At each end of its travel, a robot's upper arm is stopped by a block between two cast faces. The block stands on the inside of the arm's cheek, 80 mm from the joint's axis, over an M4 thread.
- Behind it, a rib on the cheek has a flat face 10 mm from the thread.
- In front, a pad on the shoulder must land flat, 10 mm from the thread. The pad's top is 2.5 mm from the cheek.
- The block runs in a track in the shoulder, 23.5 mm wide between radii 68.5 and 92. Its floor is 19 mm from the cheek and its end corners are R4.4.
- The drive presses with 433 N m at its peak, which must leave the block sound. In a crash it may be crushed, but must spare the castings.
- Needed: 600 a year, two to an arm.

The peak torque at 80 mm is 433 / 0.08 = 5.4 kN. Nylon takes that and still crushes before aluminium does, so the block is milled from PA6 bar.

Rib and pad fix its length at 20 mm. It is also 20 mm wide, with 1.5 to 2 mm free on each side in the track, and 18 mm high, 1 mm clear of the floor. Corners of R3 keep its flat face inside the track's R4.4 corners. The face that really bears is then 14 mm wide and 15.5 mm high, and sees 5,400 / 217 = 25 MPa, against a yield of about 80 when dry and about 45 once the nylon has taken up moisture from the air. Even then it holds 1.8 times over.

The screw must not share this load. Its hole is Ø5.5 for an M4, so the block can settle against the rib. The screw is a button head to ISO 7380, whose head is 2.2 mm high and sits in a counterbore of Ø9, 2.5 mm deep, below the surface that passes the track's floor. A cap screw's 4 mm head would scrape that floor.

The model, in CadQuery:

```python
"""Buffer."""

import cadquery as cq

SCREW_CLEAR = 5.5  # M5
BUFFER_SIZE = 20
BUFFER_THICK = {2: 18, 3: 10}
BUFFER_CORNER = 3
BUFFER_EYE = 9
BUFFER_SUNK = 2.5

j = 2

buffer = (
    cq.Workplane("XY")
    .box(BUFFER_SIZE, BUFFER_SIZE, BUFFER_THICK[j], centered=(True, True, False))
    .edges("|Z")
    .fillet(BUFFER_CORNER)
    .faces(">Z")
    .workplane(origin=(0, 0, BUFFER_THICK[j]))
    .cboreHole(SCREW_CLEAR, BUFFER_EYE, BUFFER_SUNK)
)

result = buffer
```
